This is the driven side of a welding robot's upper arm, and it carries the elbow from the shoulder. Datum is the shoulder axis in the arm's middle plane. Two reducer outputs, 104 mm across, face outward at 112 mm from that plane, on axes 410 mm apart. Each has eight M8 threads on a 76 mm circle and an 8 mm pin hole. Their fixed cases are 138 mm across, with screw heads on a 125 mm circle that reach out to 108 mm. The shoulder gives 600 Nm at peak, the elbow 330.

A second cheek, which rides on bearings, joins at 78 mm on the other side of the plane. Whatever reaches it must pass between the two drums, 160 and 174 mm across, which end at 90 mm on the outputs' side. Outside, a flat cover closes the piece at 135 mm. A 12 mm hole in the middle of each output leads to the screw on its motor's shaft, which must stay within reach. At the forward end of the shoulder's travel the arm lands on two buffers on the turret's lug, 22 mm across and 9 mm high, centred 54.5 mm to each side of the plane and 171 mm from the shoulder axis. With the arm upright, a 5 mm setter's pin passes into the shoulder's drum 90 mm from its axis, 35 degrees behind straight down. A buffer 18 mm across is held under the foot by an M5 screw. The shop builds 400 arms a year and has no dies.

One casting forms both the cheek and the tube to the other cheek, so only one bolted joint lies between the two sides. The tube is closed in section, about 186 x 110 mm with 6 mm walls, because an open web would twist far more. Its end flares where it meets the cheek. Sand-cast A356 suits 400 a year without dies.

Each output sits 5 mm deep in a bored pilot, against a hub 9 mm thick. At peak the shoulder's screws share 600 / (8 × 0.038) = 2.0 kN each. The rim round the pilot is 112 mm across, which passes inside the case's screw heads by 1.5 mm.

The cheek is a 43 mm deep tray, open outward, so the output screws can be reached from outside. The web's end has four M8 threads, a dowel hole and a diamond pin's hole, which line up the second cheek.

CAD program (CadQuery, mm):

```python
"""Drive cheek."""

import math
import cadquery as cq

X, Y, Z = cq.Vector(1, 0, 0), cq.Vector(0, 1, 0), cq.Vector(0, 0, 1)
ARM_LENGTH = 410
DRAFT, STOCK, WALL = 1.2, 2.5, 6  # sand castings
SLOPE = math.tan(math.radians(DRAFT))
LEAD = 0.5
PITCH = {4: 0.7, 5: 0.8, 8: 1.25, 12: 1.5}
CLEAR = {8: 9}
KEYED = 0.3  # play of a landing pad in its pocket
ORIGIN_PIN = 5  # the setter's pin: it passes both links of an axis only at that axis' origin
DRUM_FAR = 90
LUG_HALF = 50
LUG_BUFFER_H = 9
SHOULDER_ORIGIN = cq.Vector(90 * math.sin(math.radians(145)), 0, 90 * math.cos(math.radians(145)))  # from the axis to the origin pin, with the arm upright
ARM_FOOT_R, ARM_HEAD_R = 79, 82
BOW_BACK_R, BOW_FRONT_R, BOW_FRONT_AT = 534, 360, cq.Vector(-370, 208)
NEAR_IN = -78
FAR_IN = 92
FAR_OUT = 135
WEB_LOW, WEB_HIGH, WEB_BACK, WEB_CORNER = 92, 278, 102, 24
HUB_FLOOR, PILOT_DEEP, PILOT_RIM = 121, 5, 112  # the rim round each output's pilot clears the heads of the case's screws

# the reducer
FLANGE_D, OUTPUT_D, OUTPUT = 138, 104, 22
BOLT_COUNT, BOLT_RADIUS, BOLT_THREAD = 8, 38, 8
OUTPUT_DOWEL = 8


def at_y(y):
    """A sketch plane with the x and z of the link; it looks toward -y."""
    return cq.Workplane("XZ", origin=(0, y, 0))


def in_y(points, y):
    return [cq.Vector(x, y, z) for x, z in points]


def on_output(centre, y, angle):
    """A point on the bolt circle of a reducer's output."""
    a = math.radians(angle)
    return centre + cq.Vector(BOLT_RADIUS * math.cos(a), y, -BOLT_RADIUS * math.sin(a))


def meet(a, ra, b, rb):
    """Where two circles cross, to the left of the line from a to b."""
    span = (b - a).Length
    way = (b - a).normalized()
    reach = (ra**2 - rb**2 + span**2) / (2 * span)
    return a + way * reach + Z.cross(way) * math.sqrt(ra**2 - reach**2)


def rounded(wire, radius, corners):
    """The wire with a fillet at the vertex nearest to each point."""
    vertices = [min(wire.Vertices(), key=lambda v: (v.Center() - p).Length) for p in corners]
    return wire.fillet2D(radius, vertices)


def outline(points, plane):
    """A closed wire through points; a third number is the radius of that corner."""
    wire = cq.Workplane(plane).polyline([p[:2] for p in points]).close().val()
    for p in points:
        if len(p) > 2:
            wire = rounded(wire, p[2], [plane.toWorldCoords(p[:2])])
    return wire


def spun(points, out, at):
    """Solids of revolution about out, from (radius, height, corner radius) points."""
    solids = []
    for p in at:
        profile = outline(points, cq.Plane(p, X, X.cross(out)))
        solids.append(cq.Solid.revolve(cq.Face.makeFromWires(profile), 360, p, p + out))
    return cq.Compound.makeCompound(solids)


def drafted(wire, pull, angle=DRAFT):
    """The outline drawn out along the pull, with draft."""
    return cq.Solid.extrudeLinear(cq.Face.makeFromWires(wire), pull, taper=angle)


def tip(d):
    """The length of a drill's point."""
    return d / 2 / math.tan(math.radians(59))


def drilled(d, depth, out, at, over=0.5):
    return spun([(0, over), (d / 2, over), (d / 2, -depth), (0, -depth - tip(d))], out, at)


def stepped(d, depth, drill, drill_depth, out, at, over=0.5):
    """A hole that is finished to its depth, with the drill's hole below."""
    return spun(
        [
            (0, over),
            (d / 2, over),
            (d / 2, -depth),
            (drill / 2, -depth),
            (drill / 2, -drill_depth),
            (0, -drill_depth - tip(drill)),
        ],
        out,
        at,
    )


def tapped(d, depth, out, at):
    return stepped(d, depth, round(d - PITCH[d], 1), depth + 2 * PITCH[d], out, at)


def reamed(d, depth, out, at):
    return stepped(d, depth, d - 0.2, depth + 1, out, at)


def dowel_length(d):
    return max(2 * d, 8)


def dowel_hole(d, out, at):
    """For one half of a dowel."""
    return reamed(d, dowel_length(d) / 2 + 0.5, out, at)


def seat(d, out, at, over, fit=0, island=0):
    """A round seat with its floor at each point. A fit is a bore with a lead-in, that high over its floor."""
    r = d / 2
    lead = [(r, fit - LEAD), (r + LEAD, fit), (r + LEAD, over)] if fit else [(r, over)]
    return spun([(island / 2, 0), (r, 0), *lead, (island / 2, over)], out, at)


def origin_lug(near, far):
    """On the drive cheek's foot, for the shoulder's origin pin."""
    reach = SHOULDER_ORIGIN.Length
    points = [(reach - 16, -9), (reach + 8, -8, 7), (reach + 8, 8, 7), (reach - 16, 9)]
    return drafted(outline(points, cq.Plane(Y * near, SHOULDER_ORIGIN, Y)), Y * (far - near))


ARM_ENDS = [cq.Vector(0, 0, 0), cq.Vector(0, 0, ARM_LENGTH)]
COVER_SCREWS = [(-42, -58), (-28, 60), (-1.5, 192), (-26, 340), (-48, 465), (71, 426), (120, 198), (70, -11)]
WEB_BOLTS = [(8, 114), (80, 114), (14, 256), (80, 256)]
WEB_DOWEL, WEB_PIN = (44, 106), (47, 264)  # a round dowel and a diamond pin
OUTPUT_FACE = DRUM_FAR + OUTPUT
OUTPUT_BOLTS = [on_output(c, HUB_FLOOR, 360 * k / BOLT_COUNT) for c in ARM_ENDS for k in range(BOLT_COUNT)]
OUTPUT_DOWELS = [on_output(c, OUTPUT_FACE, 180 / BOLT_COUNT) for c in ARM_ENDS]
ARM_BUFFER = cq.Vector(0, 103, -ARM_FOOT_R - 3)
LANDING_OUT = cq.Vector(-math.cos(math.radians(6)), 0, math.sin(math.radians(6)))
LANDING = (LUG_BUFFER_H + 3, 36)  # the pads on the web that meet the lug's buffers: wide, long
LANDINGS = [cq.Vector(-7.4, side * (LUG_HALF + LUG_BUFFER_H / 2), 170) for side in (-1, 1)]
BOW_CENTRE = meet(cq.Vector(0, 0), BOW_BACK_R - ARM_FOOT_R, cq.Vector(0, ARM_LENGTH), BOW_BACK_R - ARM_HEAD_R)


def arm_outline(y, inset=0):
    """Two round ends, joined by a bow that is tangent to them behind and hollow in front."""
    foot, head = cq.Vector(0, 0), cq.Vector(0, ARM_LENGTH)
    r1, r2, front = ARM_FOOT_R - inset, ARM_HEAD_R - inset, BOW_FRONT_R + inset
    low = foot + (foot - BOW_CENTRE).normalized() * r1
    high = head + (head - BOW_CENTRE).normalized() * r2
    throat, chin = meet(BOW_FRONT_AT, front, foot, r1), meet(head, r2, BOW_FRONT_AT, front)
    wire = (
        at_y(y)
        .moveTo(low.x, low.y)
        .threePointArc(BOW_CENTRE + X * (BOW_BACK_R - inset), high)
        .threePointArc(head + Y * r2, chin)
        .threePointArc(BOW_FRONT_AT + X * front, throat)
        .threePointArc(foot - Y * r1, low)
        .close()
        .val()
    )
    return rounded(wire, 6, in_y([(throat.x, throat.y), (chin.x, chin.y)], y))


def web_outline(y, inset=0, flare=0):
    """The tube between the cheeks; its ends flare into the drive cheek."""
    low, high = WEB_LOW + inset - flare / 2, WEB_HIGH - inset + flare
    back, r = WEB_BACK - inset, BOW_FRONT_R + 1 + inset
    front_low, front_high = [BOW_FRONT_AT.x + math.sqrt(r**2 - (z - BOW_FRONT_AT.y) ** 2) for z in (low, high)]
    wire = (
        at_y(y)
        .moveTo(front_low, low)
        .lineTo(back, low)
        .lineTo(back, high)
        .lineTo(front_high, high)
        .threePointArc(BOW_FRONT_AT + X * r, (front_low, low))
        .close()
        .val()
    )
    return wire.fillet2D(max(WEB_CORNER - inset, 10), wire.Vertices())


def tray(floor, depth):
    """The hollow of a cheek, which widens toward its cover, with a lug for each of the cover's screws."""
    rim = arm_outline(0, -4).Edges()
    hollow = cq.Workplane(obj=drafted(arm_outline(floor + depth, WALL - 0.5), Y * -depth, 2))
    for screw in in_y(COVER_SCREWS, 0):
        # the lug grows from the nearest point of the rim
        vertex = cq.Vertex.makeVertex(screw.x, screw.y, screw.z)
        arc = min(rim, key=lambda e: e.distance(vertex))
        centre = arc.arcCenter()
        root = centre + (screw - centre).normalized() * arc.radius()
        way = screw - root
        lug = (
            at_y(floor - 1)
            .center(root.x, root.z)
            .slot2D(2 * way.Length + 16, 16, math.degrees(math.atan2(way.z, way.x)))
            .val()
        )
        hollow = hollow.cut(drafted(lug, Y * (depth + 2), 2))
    return hollow


def drive_cheek_body():
    parting = FAR_IN
    body = cq.Workplane(obj=drafted(arm_outline(parting, -0.8), Y * (FAR_OUT - parting)))
    body = body.cut(tray(FAR_IN + WALL, FAR_OUT + 4 - FAR_IN - WALL))
    length = HUB_FLOOR + 1.5 - FAR_IN - 2
    for c in ARM_ENDS:  # a hub, and the fillet that joins it to the back wall
        for d, x, z in ((2 * ARM_FOOT_R - 1, 0, 0), (36, ARM_FOOT_R - 13, 5)):
            body = body.union(
                cq.Solid.makeCone(d / 2, d / 2 - length * SLOPE, length, c + cq.Vector(x, FAR_IN + 2, z), Y)
            )
    buffer_lug = [(-12, ARM_BUFFER.z - 2, 4), (12, ARM_BUFFER.z - 2, 4), (12, -74), (-12, -74)]
    body = body.union(drafted(outline(buffer_lug, at_y(parting).plane), Y * 26))
    body = body.union(origin_lug(parting, parting + 14))
    sections = [
        web_outline(parting - down, down * SLOPE, flare)
        for down, flare in ((0, 14), (2, 8), (7, 3), (16, 0), (parting - NEAR_IN, 0))
    ]
    return body.union(cq.Solid.makeLoft(sections, True))


def drive_cheek_room():
    band = cq.Workplane(origin=(-20, NEAR_IN, LANDINGS[0].z - 24)).box(
        LANDINGS[0].x + 9 + 20, FAR_IN + 1 - NEAR_IN, 48, centered=False
    )
    r, floor, rim, bore = FLANGE_D / 2 + 3, OUTPUT_FACE - 2, OUTPUT_FACE - PILOT_DEEP - STOCK, OUTPUT_D / 2 - STOCK
    hollow = [
        (0, FAR_IN - 25),
        (r - 1, FAR_IN - 25),
        (r, FAR_IN),
        (r - 0.8, floor, 2),
        (PILOT_RIM / 2 + STOCK, floor),
        (PILOT_RIM / 2 + STOCK - 0.5, rim),
        (bore + 0.5, rim),
        (bore, floor),
        (0, floor),
    ]
    return (
        cq.Workplane(obj=drafted(web_outline(FAR_IN, WALL), Y * -(FAR_IN - NEAR_IN - 18)))
        .cut(band)  # a band behind the landings
        .union(drafted(web_outline(FAR_IN, WALL + 12), Y * 70))
        .union(drafted(web_outline(NEAR_IN + 20, 36), Y * -50))
        .union(spun(hollow, Y, ARM_ENDS))
    )


def ends(y):
    """The arm's two axes at that y."""
    return [c + Y * y for c in ARM_ENDS]


cheek = drive_cheek_body().cut(drive_cheek_room())

# seats and pilots of the two outputs
cheek = (
    cheek.cut(seat(96, Y, ends(HUB_FLOOR), 3))  # screw seats
    .cut(seat(PILOT_RIM + 10, -Y, ends(OUTPUT_FACE - PILOT_DEEP), 4))  # pilots' faces
    .cut(seat(FLANGE_D - 2, -Y, ends(OUTPUT_FACE - STOCK), PILOT_DEEP, island=PILOT_RIM))  # pilots' rims
    .cut(seat(OUTPUT_D, -Y, ends(OUTPUT_FACE), PILOT_DEEP + 1, PILOT_DEEP))  # output pilots
    .cut(seat(20, -Z, [ARM_BUFFER], 4))  # buffer seat
)

# landings
pad = cq.Sketch().rect(LANDING[0] + KEYED, LANDING[1] + KEYED).vertices().fillet(5.5).reset()
for p in LANDINGS:
    cheek = cheek.cut(cq.Workplane(cq.Plane(p, Y, LANDING_OUT)).placeSketch(pad).extrude(5))

# holes
cheek = (
    cheek.cut(drilled(CLEAR[BOLT_THREAD], 13, Y, OUTPUT_BOLTS))  # output screws
    .cut(tapped(12, 14.5, Y, ends(HUB_FLOOR)))  # plugs, over the motor shafts' screws
    .cut(tapped(4, 9, Y, in_y(COVER_SCREWS, FAR_OUT)))  # cover
    .cut(reamed(ORIGIN_PIN, 15, Y, [SHOULDER_ORIGIN + Y * (FAR_IN + 14)]))  # origin pin
    .cut(reamed(OUTPUT_DOWEL, HUB_FLOOR + 1 - OUTPUT_FACE, -Y, OUTPUT_DOWELS))  # output dowels
    .cut(tapped(8, 22, -Y, in_y(WEB_BOLTS, NEAR_IN)))  # cable cheek
    .cut(reamed(6, 12, -Y, in_y([WEB_DOWEL], NEAR_IN)))  # dowel
    .cut(dowel_hole(6, -Y, in_y([WEB_PIN], NEAR_IN)))  # diamond pin
    .cut(tapped(5, 14, -Z, [ARM_BUFFER]))  # buffer
)

result = cheek
```
